Please design the lid under a small servo, against dust and splashes. Measure x from its centre and z up from its outer face.
- Case rim at z 2.6: outside 40.24 x 20.34 mm, corner radius 1.8; opening 37.6 x 17.7, with round posts of 1.65 mm radius at the screws. Seal cord: 0.7 mm. The lid also presses on a 6 mm wide cable grommet at the −x end.
- Four ribs, 0.8 mm wide, reach the rim from the long walls at x −13.7 and −1.5.
- Four screws at x ±17.2, y ±7.25: 2 mm thread, head 3.6 x 0.9 mm, kept inside z 0, each with an O-ring of 1.7 mm bore and 0.5 mm cord on its 1.7 mm shank.
- Circuit board: underside z 2.75. A foam pad 6 x 12 x 2 mm at x −8 presses it up. Motor terminals at x 10.4 hang down to z 2.3.

Quantity: 30,000 a year.

A shallow tray in PBT-GF30, injection moulded and parted at its rim, matches the case's outline and leans in 2° for release.

The floor is 1.3 mm thick. That leaves 1.45 mm under the board, so the 2 mm pad is squeezed by about a quarter, and the terminals stay 1 mm clear.

Two lips, 0.4 mm high and 0.8 mm thick, enter the opening along its long sides with 0.05 mm of play. Notches 1.6 mm wide clear the ribs; as these sit off centre, the lid fits only one way round.

The seal's groove is 0.52 mm deep, a 26% squeeze, and runs outside the screws so that their holes lie within the sealed area. Each head sits on a seat at z 1.1, 0.2 mm below the surface. A 2.5 mm pocket above it squeezes the O-ring 20% on the shank. The counterbores come close to the rounded corners, which is a weak place; the thinnest wall, 0.4 mm, stands outside the seal's groove.

The part in CadQuery (millimetres):

```python
"""Bottom cover."""

import math
import cadquery as cq

case_l, case_w, corner_r = 40.2, 20.0, 1.6      # the case higher up; here its length and width only size the cuts
mould_draft = 0.6
cover_z, deck_z = 2.6, 23.6                     # the two seams
seam_l, seam_w = 39.8, 19.9                     # the case's outline at deck_z; its draft widens it to 40.24 x 20.34 at the lid
cover_r, cover_draft = 0.9, 2
floor_t, deck_t, inside_r, room_blend, tray_corner = 1.3, 1.5, 0.4, 0.7, 5.2
bay_l, bay_w = 37.2, 17.3  # the electronics bay under the deck
well_depth = 0.4
well_z = deck_z - well_depth
lip_w = 0.8
cover_lip_h = 0.4
lip_play = 0.05
small_lead_in = 0.2
screw_x = 17.2
screw_y = 7.25
screw_shank_d = 1.7
screw_head_d = 3.6
screw_seat_z = 1.1
screw_hole_d = 2.15
post_r = 1.85
seal_depth = 0.52
seal_groove_w = 0.87
seal_inset = 0.83  # from the case's outside to each case seal's centre line
screw_seal_gap = 0.4
screw_seal_room = 0.7
screw_places = [(sx * screw_x, sy * screw_y) for sx in (-1, 1) for sy in (-1, 1)]
bay_z = well_z - deck_t                         # the deck's underside
ledge_xs = (-13.7, -1.5)
ledge_t = 1.2


def tan(degrees):
    return math.tan(math.radians(degrees))


def level(z):
    return cq.Workplane("XY", origin=(0, 0, z))


def seam_outline(z):
    """The case's outline at height z."""
    grow = (deck_z - z) * tan(mould_draft)
    return cq.Sketch().rect(seam_l + 2 * grow, seam_w + 2 * grow).vertices().fillet(corner_r + grow)


def inside_seal_line(z, outward=0.0):
    """The seal groove's depth below z, filled out to a case seal's centre line, which passes outside the screws, or to a line beside it."""
    r = seam_w / 2 + (deck_z - z) * tan(mould_draft) - seal_inset + outward - screw_y
    return level(z - seal_depth).rect(2 * screw_x, 2 * screw_y).offset2D(r).extrude(seal_depth)


def seal_groove(z):
    return inside_seal_line(z, seal_groove_w / 2).cut(inside_seal_line(z, -seal_groove_w / 2))


bay_foot = (bay_z - cover_z) * tan(mould_draft)

room_l, room_w = bay_l + 2 * bay_foot, bay_w + 2 * bay_foot
part = (
    cq.Workplane(cq.Plane((0, 0, cover_z), (1, 0, 0), (0, 0, -1)))
    .placeSketch(seam_outline(cover_z))
    .extrude(cover_z, taper=cover_draft)
    .faces("<Z").edges().fillet(cover_r)
)

# Tray, seal groove, and two lips that are notched for the board's ledges, so that it fits one way round
rim = lip_play + lip_w
tray = (
    level(floor_t)
    .rect(room_l - 2 * rim, room_w - 2 * rim)
    .extrude(cover_z - floor_t)
    .edges("|Z").chamfer(tray_corner)
    .edges("|Z").fillet(1)
    .faces("<Z").edges().fillet(inside_r)
)
lip_l = 2 * (screw_x - (post_r - bay_foot + lip_play))  # between the screw posts
lips = (
    level(cover_z)
    .rect(lip_l, room_w - 2 * lip_play)
    .extrude(cover_lip_h)
    .edges("|Z").fillet(room_blend - lip_play)
    .cut(level(cover_z).rect(case_l, room_w - 2 * rim).extrude(cover_lip_h))
    .cut(
        level(cover_z)
        .pushPoints([(x, 0) for x in ledge_xs])
        .rect(ledge_t + 2 * small_lead_in, case_w)
        .extrude(cover_lip_h)
    )
)
part = part.cut(tray).union(lips).cut(seal_groove(cover_z))

# Counterbores with a pocket for each screw's seal
head_r = screw_head_d / 2 + 0.08
seal_r = screw_shank_d / 2 + screw_seal_gap
screw_bore = (
    cq.Workplane("XZ")
    .polyline([
        (0, 0),
        (head_r, 0),
        (head_r, screw_seat_z),
        (seal_r + small_lead_in * tan(30), screw_seat_z),
        (seal_r, screw_seat_z + small_lead_in),
        (seal_r, screw_seat_z + screw_seal_room),
        (screw_hole_d / 2, screw_seat_z + screw_seal_room),
        (screw_hole_d / 2, cover_z),
        (0, cover_z),
    ])
    .close()
    .revolve(360, (0, 0, 0), (0, 1, 0))
)
for x, y in screw_places:
    part = part.cut(screw_bore.translate((x, y, 0)))

result = part
```
